A steel connector plate closes the rear of a robot's base, and we need the seal under it. Datum is the plate's centre.

The plate is 224 wide, 218 high and 6 thick, with 10 mm corner radii. Six M6 screws hold it, at 105 to the left and right and at heights of 0 and ±88. The opening behind it is 196 wide and 182 high, with 16 mm corners; cables, plugs and a circuit board pass through it. The land round the opening is left as cast and painted. Plate and seal sit in a recess 3 mm larger all round, and the plate should end up 1.7 mm off the land.

It must keep out dust and oil mist, and survive the plate being taken off for service. 200 a year.

Oil mist points to NBR, and an uneven cast land to a flat sheet of soft closed-cell sponge. At 200 a year a cutting die isn't needed: the outline, window and holes are cut from sheet in one go on a knife plotter. A laser won't do: such sponge is mostly blended with PVC, and that gives off hydrogen chloride when it burns.

The sheet is 3 mm thick. Squeezed to 1.7 it gives 43%, and those 1.3 mm are also all it has to follow the casting's unevenness, so a badly warped land must be dressed.

The outside follows the plate and the window follows the opening, so the sheet covers the whole land and nothing hangs in the way of the cables. That leaves a frame 14 mm wide at the sides and 18 at top and bottom. The screw holes are 9 mm and sit in the middle of the side strips, with 2.5 mm of sponge on either side. Each takes a steel ring, 6.6 mm inside, 9 mm outside and 1.7 mm thick, that the plate is screwed down on with 5 N m. Without the rings nothing would stop the screws at 1.7 mm. The screws also hold the frame in place while the plate goes on.

Solid rubber wouldn't seal along the top and bottom, where the screws are 210 mm apart. Gripped in a strip 18 mm wide and 2 mm thick, it needs 1 MPa or more for a squeeze of 15%, which is 18 N per mm of edge. Even with half the plate's height as a beam (109 x 6³ / 12 = 1960 mm⁴), that load would bow the steel by 5 x 18 x 210⁴ / (384 x 210,000 x 1960) = 1.1 mm, against 0.3 mm of squeeze, so the middle of those edges would get next to none. At 1.7 mm the sponge pushes back with only about 0.1 MPa, or 1.8 N per mm, which bows the plate by 0.1 mm against 1.3 mm of squeeze.

The part in CadQuery (millimetres):

```python
"""Plate gasket."""

import cadquery as cq

PLATE_HALF, PLATE_Z, GASKET = 112, (78, 296), (3, 1.7)  # the connector plate, and its sponge seal's thickness, free and squeezed
SPACER_D = 9  # outside of the steel rings round the screws, which stop the plate at 1.7

PLATE_HEIGHT = PLATE_Z[1] - PLATE_Z[0]
PLATE_SPOTS = [(u * (PLATE_HALF - 7), v * (PLATE_HEIGHT / 2 - 21)) for u in (-1, 1) for v in (-1, 0, 1)]

gasket_window = (
    cq.Workplane("XY")
    .rect(2 * (PLATE_HALF - 14), PLATE_HEIGHT - 2 * 18)
    .extrude(GASKET[0])
    .edges("|Z")
    .fillet(16)
)

piece = (
    cq.Workplane("XY")
    .rect(2 * PLATE_HALF, PLATE_HEIGHT)
    .extrude(GASKET[0])
    .edges("|Z")
    .fillet(10)
    .cut(gasket_window)
    .faces(">Z")
    .workplane(origin=(0, 0, 0))
    .pushPoints(PLATE_SPOTS)
    .hole(SPACER_D)
)

result = piece
```
